Frame and cylinder of a two-jaw air gripper: 8 bar, indoors, 2,000 a year, at most 45 mm wide. Datum: base centre, X along the jaws, Z up; mm.

- Piston 32, top at z 42, falls 14.5; its seal's free lip is 32.8.
- Bush 16 × 4 from z 43.5, then rod seal 10 × 14 × 2.8.
- End cap 32.92, O-ring 33.6 across, SB 34 retaining ring at z 2.5.
- Rod head above z 52: 15 across, Y flats 12 apart, loose cross pin 11.8 long.
- Two levers, 10.2 wide, on 5 × 40 pins at x ±20.7, z 70, inserted from the X ends.
- Rail at z 80: M4 on 52 × 30, 4 mm dowels at y ±15.
- Mounting: base M6 and 5 H7 on opposite diagonals of 46 × 26; Y faces M6 at x ±20, z 57; one X face M6 at y ±13, z 49, and 5 H7 at z 40.
- M5 inlet above the piston, throttled to 1.5; M5 breather below.
- Slots for 4 mm round and size 8 T-slot switches.

The switch slots run the full height, so I extrude a 60 × 40 mm section in aluminium 6063-T6, saw it to 80 mm and machine the rest. The round slots sit at x ±12.1 and leave 2.5 mm to the bore. At the retaining ring's groove only 1.0 mm remains, which I accept.

The cylinder is bored from the base and honed. Below the bore I open the seat to 33 mm, so the piston seal's 32.8 mm lip passes the groove and breather freely. The mouth is 34 mm for the cap's O-ring, and a 20° lead-in then squeezes it.

Above z 52 a pocket 10.4 mm wide joins both end channels. The levers slide in through them, with 0.1 mm each side in the pocket. Around the rod head it widens to 12.2 mm: those walls stop the rod turning and keep the cross pin in.

The inlet's 1.5 mm drilling at z 43 enters above the raised piston and is itself the throttle.

CAD program (CadQuery, mm):

```python
"""Body."""

from math import radians, tan
import cadquery as cq

PITCH = {3: 0.5, 4: 0.7, 5: 0.8, 6: 1.0}
RUN_OUT = 3  # pitches of drilled hole past a blind thread
REAM_ROOM = 0.6  # drilled past a reamer's end
DRILL_POINT = 140
MOUTH, PIN_MOUTH = 0.3, 0.15  # chamfers at the mouths of threads and reamed holes, and of pin holes that show
EDGE = 0.3
LEAD = 0.5  # lead-in of seats and spigots
BODY_L, BODY_W, BODY_H = 60, 40, 80
ROLL_OFF_L, ROLL_OFF = 4.5, 0.8  # the wide faces curve in toward the corners
SECTION_R, CORNER_R = 0.4, 0.8
CHANNEL_W, CHANNEL_DEPTH = 11, 6
T_MOUTH, T_LIP = 5.4, 2.2
T_W, T_DEPTH = 6.6, 5  # inside of the T-slot for a size 8 proximity switch
C_X, C_MOUTH, C_D, C_DEPTH = 12.1, 3.2, 4.2, 3.3  # C-slots for 4 mm round proximity switches
POCKET_W, POCKET_Z = 10.4, 52
POCKET_LEAD = 1  # the pocket's walls flare into the channel over this length, to lead the levers in
HEAD_ROOM_W, HEAD_ROOM_L = 12.2, 9.4  # its straight walls clock the rod by its flats, and keep the cross pin in
MOUNT_M, LOCATE_D = 6, 5
FACE_PITCH, FACE_Z = 40, 57
SIDE_PITCH, SIDE_Z, SIDE_LOCATE_Z = 26, 49, 40
MOUNT_DEPTH, LOCATE_DEPTH = 10, 5
BASE_X, BASE_Y = 23, 13  # threads on one diagonal, dowel holes on the other
PORT_M = 5
PORT_DEPTH = 6.5
PORT_Y = 12
PORT_Z, VENT_Z = 43, 11.8
AIRWAY_D, AIRWAY_DEPTH = 2.5, 22  # behind the vent
THROTTLE_D, THROTTLE_DEPTH = 1.5, 20  # behind the air port: a fixed throttle that limits the jaws' speed
BORE_D = 32
BORE_TOP = 43.5
SEAT_D, SEAT_TOP, SEAT_LEAD = 33, 13.4, 30  # takes the cap; the piston seal's lip passes groove and vent free, and is then led in at 30 degrees
ENTRY_D = 34  # the cap's O-ring, 33.6 across in its gland, passes this mouth and the snap ring's groove untouched
CLIP_Z = 2.5
CLIP_GROOVE_D = 35
CLIP_GROOVE_W = 1.6
SEAL_LEAD = (0.4, 1.1)  # 20 degrees to ISO 3601-2, where the cap's O-ring enters its seat
SEAT_Z, SEAT_BLEND_R = CLIP_Z + CLIP_GROOVE_W + SEAL_LEAD[1], 1  # the lead-in runs into the seat on this radius
BUSH_D = 16
BUSH_L = 4
ROD_WAY_D = 10.3
ROD_GLAND_D, ROD_GLAND_W = 14, 3.2
PRESS = 0.03
RAIL_M, RAIL_SCREW_X, RAIL_SCREW_Y = 4, 26, 15
RAIL_THREAD_DEPTH = 10
DOWEL_D = 4
DOWEL_SUNK = 6
PIVOT_X, PIVOT_Z, PIVOT_D = 20.7, 70, 5
SIDES = (-1, 1)
BASE_THREADS = [(s * BASE_X, -s * BASE_Y) for s in SIDES]
BASE_LOCATORS = [(s * BASE_X, s * BASE_Y) for s in SIDES]
RAIL_SCREWS = [(i * RAIL_SCREW_X, j * RAIL_SCREW_Y) for i in SIDES for j in SIDES]
DOWELS = [(0, s * RAIL_SCREW_Y) for s in SIDES]
INLET, VENT = (-PORT_Y, PORT_Z), (PORT_Y, VENT_Z)
PORTS = [INLET, VENT]


def point_length(d):
    return d / 2 / tan(radians(DRILL_POINT / 2))


def tap_drill(m):
    return m - PITCH[m]


def drilled_depth(m, depth):
    return depth + RUN_OUT * PITCH[m]


def turned(profile):
    """A solid of revolution about Z, from its (radius, z) corners."""
    return cq.Workplane("XZ").polyline(profile).close().revolve(360, (0, 0, 0), (0, 1, 0))


def hole(d, depth, mouth=0.0):
    """What a drill leaves, along +Z from the face; depth is that of the full diameter."""
    lip = [(d / 2 + mouth, 0), (d / 2, mouth)] if mouth else [(d / 2, 0)]
    return turned([(0, 0), *lip, (d / 2, depth), (0, depth + point_length(d))])


def through_hole(d, length, mouth=MOUTH):
    r = d / 2
    return turned([(0, 0), (r + mouth, 0), (r, mouth), (r, length - mouth), (r + mouth, length), (0, length)])


def tapped_hole(m, depth, mouth=MOUTH):
    core, end = tap_drill(m), drilled_depth(m, depth)
    return turned([(0, 0), (m / 2 + mouth, 0), (m / 2, mouth), (m / 2, depth), (core / 2, depth), (core / 2, end), (0, end + point_length(core))])


def placed(tool, places, into):
    """The tool at each place, pointing along into."""
    return cq.Workplane().newObject([tool.val().moved(cq.Plane(origin=p, normal=into).location) for p in places])


def body_extrusion():
    """The extrusion: side channels with a T-slot in each floor, and two C-slots in each wide face."""
    x, y, floor = BODY_L / 2, BODY_W / 2, BODY_L / 2 - CHANNEL_DEPTH
    quarter = (
        cq.Workplane()
        .moveTo(0, y)
        .lineTo(x - ROLL_OFF_L, y)
        .tangentArcPoint((x, y - ROLL_OFF), relative=False)
        .lineTo(x, CHANNEL_W / 2)
        .lineTo(floor, CHANNEL_W / 2)
        .lineTo(floor, T_MOUTH / 2)
        .lineTo(floor - T_LIP, T_MOUTH / 2)
        .lineTo(floor - T_LIP, T_W / 2)
        .lineTo(floor - T_DEPTH, T_W / 2)
        .lineTo(floor - T_DEPTH, 0)
        .lineTo(0, 0)
        .close()
        .extrude(BODY_H)
    )
    quarter = (
        quarter.edges("|Z")
        .filter(lambda e: 0.01 < e.Center().y < CHANNEL_W and abs(e.Center().x - floor + T_LIP) > 0.01)
        .fillet(SECTION_R)
    )
    quarter = quarter.edges("|Z").edges(cq.selectors.NearestToPointSelector((x, y, BODY_H / 2))).fillet(CORNER_R)
    slot = cq.Workplane(origin=(C_X, y - C_DEPTH, 0))
    quarter = (
        quarter.cut(slot.circle(C_D / 2).extrude(BODY_H))
        .cut(cq.Workplane(origin=(C_X, y - C_DEPTH, 0)).box(C_MOUTH, C_DEPTH, BODY_H, centered=(True, False, False)))
        .edges("|Z")
        .filter(lambda e: abs(e.Center().y - y) < 0.01 and abs(e.Center().x - C_X) < C_D / 2)
        .fillet(SECTION_R / 2)
    )
    return quarter.mirror("YZ", union=True).mirror("XZ", union=True)


def cylinder_profile():
    entry, seat, bore, bush, groove = ENTRY_D / 2, SEAT_D / 2, BORE_D / 2, BUSH_D / 2, CLIP_GROOVE_D / 2
    way, gland, gland_z = ROD_WAY_D / 2, ROD_GLAND_D / 2, BORE_TOP + BUSH_L
    return [(0, 0), (entry + LEAD, 0), (entry, LEAD), (entry, CLIP_Z), (groove, CLIP_Z), (groove, CLIP_Z + CLIP_GROOVE_W),
            (seat + SEAL_LEAD[0], CLIP_Z + CLIP_GROOVE_W), (seat, SEAT_Z), (seat, SEAT_TOP), (bore, SEAT_TOP + (seat - bore) / tan(radians(SEAT_LEAD))),
            (bore, BORE_TOP), (bush + EDGE, BORE_TOP), (bush, BORE_TOP + EDGE), (bush, gland_z),
            (gland + EDGE, gland_z), (gland, gland_z + EDGE), (gland, gland_z + ROD_GLAND_W), (way, gland_z + ROD_GLAND_W),
            (way, POCKET_Z - EDGE), (way + EDGE, POCKET_Z), (0, POCKET_Z)]


def pocket_wall():
    """One wall of the lever pocket, from channel to channel."""
    mouth = BODY_L / 2 - CHANNEL_DEPTH + SECTION_R
    return [(mouth, CHANNEL_W / 2), (mouth - POCKET_LEAD, POCKET_W / 2), (POCKET_LEAD - mouth, POCKET_W / 2), (-mouth, CHANNEL_W / 2)]


x, y = BODY_L / 2, BODY_W / 2
body = (
    body_extrusion()
    .cut(turned(cylinder_profile()))
    .edges("%CIRCLE")
    .filter(lambda e: abs(e.Center().z - SEAT_Z) < 0.01)
    .fillet(SEAT_BLEND_R)
)

# lever pocket, and the room for the rod's head with its lead-in
pocket = (
    cq.Workplane(origin=(0, 0, POCKET_Z))
    .polyline(pocket_wall() + [(-a, -b) for a, b in pocket_wall()])
    .close()
    .extrude(BODY_H - POCKET_Z)
)
head_room = (
    cq.Workplane(origin=(0, 0, POCKET_Z))
    .slot2D(HEAD_ROOM_L + HEAD_ROOM_W, HEAD_ROOM_W)
    .extrude(BODY_H - POCKET_Z)
)
head_lead = (
    cq.Workplane(origin=(0, 0, BODY_H))
    .slot2D(HEAD_ROOM_L + HEAD_ROOM_W + 2 * LEAD, HEAD_ROOM_W + 2 * LEAD)
    .extrude(-2 * LEAD, taper=45)
)
body = body.cut(pocket.union(head_room)).cut(head_lead)

# wide faces: lever pivots and mounting threads, right through
body = body.cut(placed(through_hole(PIVOT_D - PRESS, BODY_W, PIN_MOUTH), [(s * PIVOT_X, -y, PIVOT_Z) for s in SIDES], (0, 1, 0)))
body = body.cut(placed(through_hole(MOUNT_M, BODY_W), [(s * FACE_PITCH / 2, -y, FACE_Z) for s in SIDES], (0, 1, 0)))
# near narrow face: mounting threads and dowel holes
body = body.cut(placed(tapped_hole(MOUNT_M, MOUNT_DEPTH), [(-x, s * SIDE_PITCH / 2, SIDE_Z) for s in SIDES], (1, 0, 0)))
body = body.cut(placed(hole(LOCATE_D, LOCATE_DEPTH + REAM_ROOM, PIN_MOUTH), [(-x, s * SIDE_PITCH / 2, SIDE_LOCATE_Z) for s in SIDES], (1, 0, 0)))
# far narrow face: air port and vent
body = body.cut(placed(tapped_hole(PORT_M, PORT_DEPTH), [(x, *p) for p in PORTS], (-1, 0, 0)))
body = body.cut(placed(hole(THROTTLE_D, THROTTLE_DEPTH), [(x, *INLET)], (-1, 0, 0)))
body = body.cut(placed(hole(AIRWAY_D, AIRWAY_DEPTH), [(x, *VENT)], (-1, 0, 0)))
# top: the rail's screws and dowels
body = body.cut(placed(tapped_hole(RAIL_M, RAIL_THREAD_DEPTH), [(*p, BODY_H) for p in RAIL_SCREWS], (0, 0, -1)))
body = body.cut(placed(hole(DOWEL_D - PRESS, DOWEL_SUNK + REAM_ROOM, MOUTH), [(*p, BODY_H) for p in DOWELS], (0, 0, -1)))
# base: mounting threads and dowel holes
body = body.cut(placed(tapped_hole(MOUNT_M, MOUNT_DEPTH), [(*p, 0) for p in BASE_THREADS], (0, 0, 1)))
body = body.cut(placed(hole(LOCATE_D, LOCATE_DEPTH + REAM_ROOM, PIN_MOUTH), [(*p, 0) for p in BASE_LOCATORS], (0, 0, 1)))

result = body
```
